- Job: close the opening in a robot vacuum's bumper in front of an infrared sensor. It must pass near-infrared light and hide what lies behind.
- Datum: the middle of the opening, on the bumper's outer face.
- Bumper wall: 2.8 mm thick, curved to a radius of 173.3 mm at the datum and leaning in by 2 degrees toward the top.
- Opening: 80 mm wide, 20 mm high, with round ends and straight sides.
- Sensor: two 4 mm lenses, 6 mm apart and level with the datum to within 1 mm. Their tips lie 8.5 mm behind it, and the bumper moves 4 mm toward them.
- Load: the bumper strikes furniture at 0.3 m/s with a 3.5 kg robot behind it.
- Indoors, wiped with damp cloths. 150,000 a year.

The window has to survive knocks yet stay optically even, so it is moulded in polycarbonate, tinted dark to hide the sensor and let infrared through.

- The face follows the bumper's curve and lean but lies 0.1 mm below its surface. A flat piece of furniture that reaches down past the opening then meets the bumper first. A rail whose lower edge ends level with the window, as under some sofas, strikes the window itself.
- The insert is 79.8 mm wide at the flange and 79.7 mm at its face; in the middle it is 19.6 and 19.5 mm high. At the face this leaves a gap to the opening of 0.15 mm at the ends and up to 0.24 mm along the long edges.
- Behind the wall a flange reaches 2 mm past the opening on every side. It is 1.15 mm thick, gives a land for glue and stops the window from falling outward. Against a blow from outside only the glue holds. The robot brings 0.5 x 3.5 x 0.3² = 0.16 J; if the parts give by 1 mm, the force peaks near 315 N, which is 0.8 MPa on the land's 378 mm². A glue suited to polycarbonate bears several times that.
- The middle, 75.8 x 15.6 mm, is thinned to an even 2 mm, so both lenses look through the same thickness.
- The flange ends 4 mm behind the outer face. With the bumper fully pressed, the sensor's tips are 4.5 mm behind that face, so they stay clear.
- The edges of the insert, the flange and the thinned middle all narrow toward the face by 1 degree a side. Without draft the gap could be an even 0.1 mm, but the edges would drag in the mould. The long edges lose the most, because the curve carries their middle furthest forward.

The model, in build123d:

```python
"""Front window, drawn in its place in the robot: x points to the rear, y to the robot's right, z up from the floor, with the origin on the body's upright axis. The middle of the opening, on the bumper's outer face, lies at (-173.3, 0, 51.5)."""

import math
from build123d import *

DRAFT = 0.6  # degrees a side where a call sets no taper; all of this part's calls set 1
WALL = 2
SKIN = 2.8  # walls that show
BODY_R, LEAN = 174.5, 2  # at the foot of the side wall, which leans in by LEAN degrees
SKIRT_Z = 16
WINDOW_Z = 51.5
WINDOW_H = 20
FRONT_WINDOW_Y = 40


def polar(r, angle, about=(0, 0)):
    return about[0] + r * math.cos(math.radians(angle)), about[1] + r * math.sin(math.radians(angle))


def lean(height, angle=DRAFT):
    return height * math.tan(math.radians(angle))


def body_r(z):
    return BODY_R - lean(z - SKIRT_Z, LEAN)


def poly(*corners, r=0):
    """A polygon; a corner (x, y, radius) is rounded, and r rounds the others."""
    with BuildSketch() as sketch:
        points = [c[:2] for c in corners]
        area = sum(a[0] * b[1] - a[1] * b[0] for a, b in zip(points, points[1:] + points[:1]))
        Polygon(*(points if area > 0 else points[::-1]), align=None)
        for x, y, *own in corners:
            if radius := (own[0] if own else r):
                fillet(sketch.vertices().sort_by_distance((x, y, 0))[0], radius)
    return sketch.sketch


def hull(*circles):
    """The outline of a band stretched round circles (centre, radius)."""
    reach = lambda c, a: c[0][0] * math.cos(math.radians(a)) + c[0][1] * math.sin(math.radians(a)) + c[1]
    round_trip = [max(circles, key=lambda c: reach(c, a + 0.5)) for a in range(360)]
    ring = [c for c, before in zip(round_trip, round_trip[-1:] + round_trip) if c != before]
    runs = list(zip(ring, ring[1:] + ring[:1]))
    ways = [math.degrees(math.atan2(q[1] - p[1], q[0] - p[0]) - math.acos((r - s) / math.dist(p, q))) for (p, r), (q, s) in runs]
    with BuildSketch() as sketch:
        with BuildLine():
            for ((p, r), (q, s)), way, before in zip(runs, ways, ways[-1:] + ways):
                CenterArc(p, r, before, (way - before) % 360)
                Line(polar(r, way, p), polar(s, way, q))
        make_face()
    return sketch.sketch


def slot(a, b, width):
    return hull((a, width / 2), (b, width / 2))


def turned(*profile, at=(0, 0)):
    """The profile (r, z) revolved about an upright axis."""
    with BuildPart() as part:
        revolve(Plane.XZ * poly(*profile), Axis.Z)
    return part.part.moved(Pos(*at))


def body_cone(inset=0, z0=0, z1=100):
    """All that lies inset or more inside the side wall's face."""
    return turned((0, z0), (body_r(z0) - inset, z0), (body_r(z1) - inset, z1), (0, z1))


def prism(sketch, start, end, taper=DRAFT, axis="z", within=None):
    """The sketch drawn from start to end along an axis, narrowing by the taper. Across x it lies in (y, z), across y in (x, z)."""
    plane, sign = {"x": (Plane.YZ, 1), "y": (Plane.XZ, -1), "z": (Plane.XY, 1)}[axis]
    root, way = plane.offset(sign * start), plane.z_dir * sign * (end - start)
    solids = [Solid.extrude(root * face, way) for face in sketch.faces()]
    if taper:
        sides = lambda solid: [f for f in solid.faces() if abs(f.normal_at().dot(plane.z_dir)) < 0.5]
        solids = [solid.draft(sides(solid), Plane(root.origin, z_dir=way), taper) for solid in solids]
    return Compound([s for solid in solids for s in (solid & within).solids()] if within else solids)


def rise(*args, **words):
    """Adds a drafted wall, rib or boss to the piece in hand."""
    add(prism(*args, **words).solids())


def cut(*args, **words):
    """Cuts a drafted pocket or hole from its mouth inward."""
    add(prism(*args, **words).solids(), mode=Mode.SUBTRACT)


def front_window(grow=0):
    return slot((WINDOW_H / 2 - FRONT_WINDOW_Y, WINDOW_Z), (FRONT_WINDOW_Y - WINDOW_H / 2, WINDOW_Z), WINDOW_H + 2 * grow)


def pane(outline, face, start, end, taper, axis):
    """A window that fills its opening, with a flange behind the bumper's wall. The outlines are drawn at start, a little larger than at the wall, to allow for the taper."""
    rise(face, start, end, taper, axis, within=body_cone(0.1) - body_cone(SKIN + 0.5))
    rise(outline(2.15), start, end, taper, axis, within=body_cone(SKIN + 0.05) - body_cone(SKIN + 1.2))
    cut(outline(-2), start, end, taper, axis, within=body_cone(WALL + 0.1))


with BuildPart() as window:
    pane(front_window, front_window(), -160, -176, 1, "x")  # at the flange's ends the taper has taken 0.1 off each side

result = window.part
```
